- Job: carries a collaborative robot arm above its trolley.
- Datum: the upper face of the trolley's steel base plate is z = 0, on the arm's axis. The steel plate under the arm has its underside at z = 552 mm. Both are level and are joined to this part for good.
- Four 5 mm steel ribs stand against its foot, 90° apart and up to z = 115. One more stands against its top, down to z = 320.
- Four M8 nuts are tightened under the upper plate, 66 mm from the axis at 45° to the ribs. Each needs a 19 mm circle for the socket.
- Load: 22 kg, and a tipping moment of 150 N m when the arm's shoulder gives its peak. The top may then sway 0.1 mm.
- Dry hall; 300 a year.

Sway decides this part, since the arm magnifies every tilt of its base. A round tube is equally stiff whichever way the arm points, and it only has to be sawn square, welded and powder coated. I use S235, which welds easily to the plates and ribs.

The sockets leave a radius of 66 - 9.5 = 56.5 mm. A 114.3 mm tube, with its radius of 57.2 mm, would block them. A 101.6 mm tube clears them by 5.7 mm. With a 4 mm wall it sways 150,000 x 552² / (2 x 210,000 x 1.46 million) = 0.07 mm. An 88.9 mm tube with the same wall would sway 0.11 mm, which is too much. Stress is only 150,000 / 28,800 = 5 MPa.

The length is the full 552 mm between the plates. It needs no holes.

The part in OpenSCAD (millimetres):

```openscad
// Column.

$fn = 96;

MOUNT_Z = 687;
CASTOR_H = 110;
PLATE_T = 10;
BASE_T = 15;
COLUMN_D = 101.6;
COLUMN_WALL = 4;
COLUMN_L = MOUNT_Z - CASTOR_H - BASE_T - PLATE_T;

eps = 0.01;

module ring(bore, d, z0, z1) {
    translate([0, 0, z0])
        difference() {
            cylinder(d = d, h = z1 - z0);
            translate([0, 0, -eps])
                cylinder(d = bore, h = z1 - z0 + 2 * eps);
        }
}

ring(COLUMN_D - 2 * COLUMN_WALL, COLUMN_D, 0, COLUMN_L);
```
